- Joins two crossed cutting jaws into a replaceable set, and is their bearing.
- Datum: mid-height of the set, whose outer faces lie 8.5 mm above and below. Nothing may stand out beyond them.
- Lower jaw: 16 H6 bore, ground thrust faces 0.01 and 7 mm below the datum, and under them a recess 19.5 mm across. The bore is chamfered 0.5 mm at the recess and 0.3 mm at its upper end. It must turn freely through 17 degrees against the upper jaw, with 0.02 to 0.06 mm of end play.
- Upper jaw: 13 H6 bore from 0.01 mm above the datum, with a 0.5 mm chamfer at its lower end and a 45 degree countersink 1.3 mm deep at the top. It must not turn or come off.
- A 7.96 mm pin passes through the middle and is withdrawn at each blade change.
- Loads: 4,080 N sideways from jaw to jaw, and 1,030 N from the pin.
- Greased; 1,500 a year plus spares.

End play this small cannot depend on how hard someone rivets. So a ground shoulder sets it: the journal is 7.03 mm long between head and shoulder, and the lower jaw 6.99 mm between its faces.

The journal is 15.97 mm across. On about 6.2 mm of bearing length it carries 4,080/(16 x 6.2) = 41 MPa, which calls for a hard, ground surface. The shank, 13.03 mm, is pressed into the upper jaw up to the shoulder.

Only a lip about 1 mm thick is flared into the countersink. To make it thin, the 8 mm bore opens to 11 mm from 6 mm above the datum. Hard steel would crack there, so the rivet is turned from 16MnCr5, case-hardened below the lip, and annealed at the lip.

Both ends lie 0.2 mm under the jaws' faces. Radii of 0.5 mm relieve the corners at head and shoulder.

The part in OpenSCAD (millimetres):

```openscad
// Hollow rivet. As set: the lip is flared into the upper jaw's countersink.

$fn = 96;

PIVOT_D = 8;
LEAD = 0.5;  // lead-in chamfers
JAW_T = 17;
LAP_PLAY = 0.02;
HUB_BORE = 16;
HUB_RECESS_DEPTH = 1.5;
// upper jaw: holds the rivet
SHANK_BORE = 13;
SINK_DEPTH = 1.3;
JOURNAL_D = HUB_BORE - 0.03;
RIVET_SHANK_D = SHANK_BORE + 0.03;
// both ends lie under the jaws' faces
RIVET_HEAD = 19;
HEAD_PLAY = 0.02;
RIVET_SUNK = 0.2;
// radius at head and shoulder, and the shoulder's chamfer
RIVET_ROOT = 0.5;
RIVET_BREAK = 0.2;
// the lip is annealed after the quench, to 25 HRC at most
LIP_BORE = 11;
LIP_Z = 6;
RIVET_END = JAW_T / 2 - RIVET_SUNK;
RIVET_SHOULDER = LAP_PLAY / 2;
RIVET_NECK = HUB_RECESS_DEPTH - JAW_T / 2 - HEAD_PLAY;

// Points of the root radius at an inner corner, from the flat up to the cylinder.
function root(corner, r = RIVET_ROOT, steps = $fn / 4) =
    [for (i = [0 : steps])
        let (a = 270 - 90 * i / steps)
        corner + r * [1 + cos(a), 1 + sin(a)]];

// The rivet with a lip of these [radius, z] points, from outside to inside; z = 0 is the middle of the blade set.
module rivet(lip) {
    bore = PIVOT_D / 2;
    head = RIVET_HEAD / 2;
    journal = JOURNAL_D / 2;
    shank = RIVET_SHANK_D / 2;

    rotate_extrude()
        polygon(concat(
            [
                [LIP_BORE / 2, LIP_Z],
                [bore, LIP_Z],
                [bore, LEAD - RIVET_END],
                [bore + LEAD, -RIVET_END],
                [head, -RIVET_END],
                [head, RIVET_NECK]
            ],
            root([journal, RIVET_NECK]),
            [
                [journal, RIVET_SHOULDER - RIVET_BREAK],
                [journal - RIVET_BREAK, RIVET_SHOULDER]
            ],
            root([shank, RIVET_SHOULDER]),
            lip
        ));
}

flare = SINK_DEPTH - RIVET_SUNK;
outer = RIVET_SHANK_D / 2;
inner = LIP_BORE / 2;

rivet([
    [outer, RIVET_END - flare],
    [outer + flare, RIVET_END],
    [inner + flare, RIVET_END],
    [inner, RIVET_END - flare]
]);
```
